- Side wall of a ram guide. It bridges the deck opening from a front foot to a rear foot. Left and right are needed.
- Datum: deck top, at the ram's axis; distances run rearward.
- The deck is 24 mm thick, and its opening runs from -195 to 195 mm.
- Feet: 19.5 mm thick, one ending at -184.5 mm, the other from 240 to 390 mm.
- The front plate's outer face lies at -184.5 mm and its edge runs from 135 mm below to 80 mm above the deck.
- A removable back wall, 20 mm thick and centred at 116 mm, is held by M10 screws whose heads must not stand out.
- An arm on the ram rises past at 0 mm, up to 25 mm below the deck. Its shelf, from 7.5 to 179.5 mm, rises up to 83.5 mm below the deck.
- Load: 8 kN up or down at the rear foot, 315 mm behind the axis.
- 24 a year.

The rising arm sets the shape. The lower edge arches up to deck level between -25 and +25 mm, which leaves 25 mm above the arm. On either side it dips again, to 135 mm below the deck along the front plate and to 55 mm below at the back wall, 28.5 mm above the arm's shelf.

The arch is also the weakest section: 110 mm high and 15 mm thick. At its front end, 8 kN x 340 mm = 2.7 kN m gives 90 MPa, well inside S355.

Three 11 mm holes at 116 mm take the back wall's screws, at heights of -30, 32 and 92 mm, spread over the wall's height. They are countersunk from both faces. That makes left and right the same piece; 3.6 mm of straight hole remains between the cones.

Laser cutting gives this outline directly. The holes are drilled and countersunk before welding, while both faces are within reach. The back wall, screwed in between the two side walls, then keeps them in line for welding.

CAD program (CadQuery, mm):

```python
"""Guide cheek. Countersunk from both faces, it serves left and right."""

import cadquery as cq

BOTH = (-1, 1)


def grid(dx, dy, x=0, y=0):
    """The four corners of a hole pattern."""
    return [(x + i * dx / 2, y + j * dy / 2) for i in BOTH for j in BOTH]


CLEAR = {3: 3.2, 4: 4.5, 5: 5.5, 6: 6.6, 8: 9, 10: 11, 12: 13.5, 14: 16, 16: 17.5, 20: 22}
SINK_RADIUS = 1.12  # of a countersunk head, in thread diameters (ISO 10642)
SEAT_STOCK = 0.5  # ground off the joint faces of plates after welding
RAIL_30 = dict(w=28, h=26, waist=20.5, top=45, gap=6, wide=60, body=60, flange=10, long=97, steel=70, holes=grid(40, 40), thread=8, deep=10, screw="Cap screw M8x25")
RAM = (200, 200, 6)
RAM_FACE = RAM[0] / 2
LIFT_RAIL_LENGTH = 1940
LIFT_PAD = (40, 15, LIFT_RAIL_LENGTH)
GUIDE_Y = -RAM_FACE - LIFT_PAD[1] - RAIL_30["top"]
GUIDE_T = 25 - SEAT_STOCK
GUIDE_FACE = GUIDE_Y - GUIDE_T
GUIDE_INSIDE, GUIDE_WINGS = 328, (-135, 80)  # between the cheeks; from and to, above the deck
GUIDE_FOOT = (366, 150, 20 - SEAT_STOCK)
GUIDE_CHEEK_T = 15
GUIDE_CHEEK = [(-325, GUIDE_FOOT[2]), (GUIDE_FACE, GUIDE_FOOT[2]), (GUIDE_FACE, GUIDE_WINGS[0]), (-150, GUIDE_WINGS[0]), (-25, 0), (25, 0), (90, -55), (140, -55), (205, GUIDE_FOOT[2]),
               (380, GUIDE_FOOT[2]), (380, 40), (200, 110), (GUIDE_FACE, 110), (-325, 45)]  # (distance behind the ram's axis, height above the deck); it arches over the arm on the ram
GUIDE_BACK, GUIDE_BACK_Y, GUIDE_BACK_SCREWS = (GUIDE_INSIDE, 155, 20), 106, (-30, 32, 92)

cheek = cq.Workplane("XY").polyline(GUIDE_CHEEK).close().extrude(GUIDE_CHEEK_T)
for face, way in (("<Z", -1), (">Z", 1)):  # y runs the other way on the underside
    cheek = (
        cheek.faces(face)
        .workplane(origin=(0, 0, 0))
        .pushPoints([(GUIDE_BACK_Y + GUIDE_BACK[2] / 2, way * y) for y in GUIDE_BACK_SCREWS])
        .cskHole(CLEAR[10], 2 * SINK_RADIUS * 10, 90)
    )

result = cheek
```
